A shielded patch plug must be earthed to the metal housing of its socket on both sides. Design the spring that does it; one shape serves left and right, 1,000,000 a year.

Dimensions in mm from the socket's centre line (x) and plug face (y, rear negative). The plug's metal shell is about 11.7 wide and floats in a port 11.9 wide, so one side may be nearly 0.2 further from the spring than the other. Contact must hold in every position, for 750 matings, and the plug must not catch the spring's end on entry.

The housing has a groove beside the port. Its floor is at x 6.54 at the rear, closing to 6.43 at the front. It is 3.2 wide from y −11.4 to −8.9, then 2.5 wide, closing to 2.28 at a front wall at y −1.0. The port's side face is at x 6.0 there. An insulating wing will press the spring against the groove's floor between y −10.6 and −8.9. The spring goes in from the rear.

This needs a conductive spring in very little depth, so it is 0.2 phosphor bronze strip, stamped, bent twice and nickel plated.

The rear 2.4 is an anchor 3.1 wide that fills the wide part of the groove, where the wing clamps it. The shoulder down to the 2.2 wide finger stops it from moving forward.

Once clamped, the finger bows inward to x 5.68 on its inner face at y −4.0. With the plug pushed hard to the far side, its near face is at about 11.7 − 5.95 = 5.75, so it still bends the bow slightly. Force there will be low and must be tested.

The front end turns back out to y −1.3, where its inner face lies at x 6.02 once clamped, behind the port's side face. The groove's floor leans in by 0.6° towards the front, and the wing presses the anchor flat on it. A spring bent to these sizes with its anchor parallel to the centre line would have its tip swung in by 7.3 × tan 0.6° = 0.08, to x 5.94, about 0.06 into the port, where an entering plug can catch it. The first bend is therefore 0.6° more open, which puts the free spring's middle line at x 5.83 at the bow and 6.20 at the tip. Clamping brings the inner faces to 5.68 and 6.02. That leaves the tip only 0.02 behind the port's side face, so its place must be checked on clamped samples. As the bow flattens, the tip can slide along the groove's floor. Both bends have inside radii of 0.4, two thicknesses.

The part in CadQuery (millimetres):

```python
"""Shield spring."""

import cadquery as cq

NOSE_W = 14.45
BOARD_Y = -11.4
FINGER_T, FINGER_W, FINGER_R, ANCHOR_W, ANCHOR_L = 0.2, 2.2, 0.4, 3.1, 2.4
FINGER_PATH = [(6.41, BOARD_Y + 0.05), (6.41, -8.6), (5.83, -4.0), (6.20, -1.3)]   # free middle line in x, y; a bow, whose tip slides on the groove's floor behind the port's wall
# the first bend is 0.6 degrees more open, because the groove's floor leans the clamped anchor in by as much


def mirrored(half):
    """An outline that is symmetric about u = 0."""
    return half + [(-u, v) for u, v in reversed(half)]


def beside(path, distance):
    """The corners of a path's parallel, at a distance to its right."""
    points = [cq.Vector(x, y, 0) for x, y in path]
    normals = [(b - a).normalized().cross(cq.Vector(0, 0, 1)) for a, b in zip(points, points[1:])]
    normals = [normals[0]] + normals + [normals[-1]]
    return [
        (p + (m + n) * (distance / (1 + m.dot(n)))).toTuple()
        for p, m, n in zip(points, normals, normals[1:])
    ]


def edges_at(a, b):
    """Selects the two upright edges whose middles are at a and b."""
    return cq.selectors.NearestToPointSelector(a) + cq.selectors.NearestToPointSelector(b)


root = FINGER_PATH[0][1]
right = beside(FINGER_PATH, FINGER_T / 2)
left = beside(FINGER_PATH, -FINGER_T / 2)
half = [(ANCHOR_W / 2, root), (ANCHOR_W / 2, root + ANCHOR_L), (FINGER_W / 2, root + ANCHOR_L), (FINGER_W / 2, 0)]
outline = cq.Workplane("ZY").polyline(mirrored(half)).close().extrude(-NOSE_W)

# the bends: FINGER_R on the inside, a sheet's thickness more on the outside
spring = (
    cq.Workplane("XY")
    .workplane(offset=-ANCHOR_W)
    .polyline([p[:2] for p in right + left[::-1]])
    .close()
    .extrude(2 * ANCHOR_W)
    .edges(edges_at(left[1], right[2]))
    .fillet(FINGER_R)
    .edges(edges_at(right[1], left[2]))
    .fillet(FINGER_R + FINGER_T)
    .intersect(outline)
)

result = spring
```
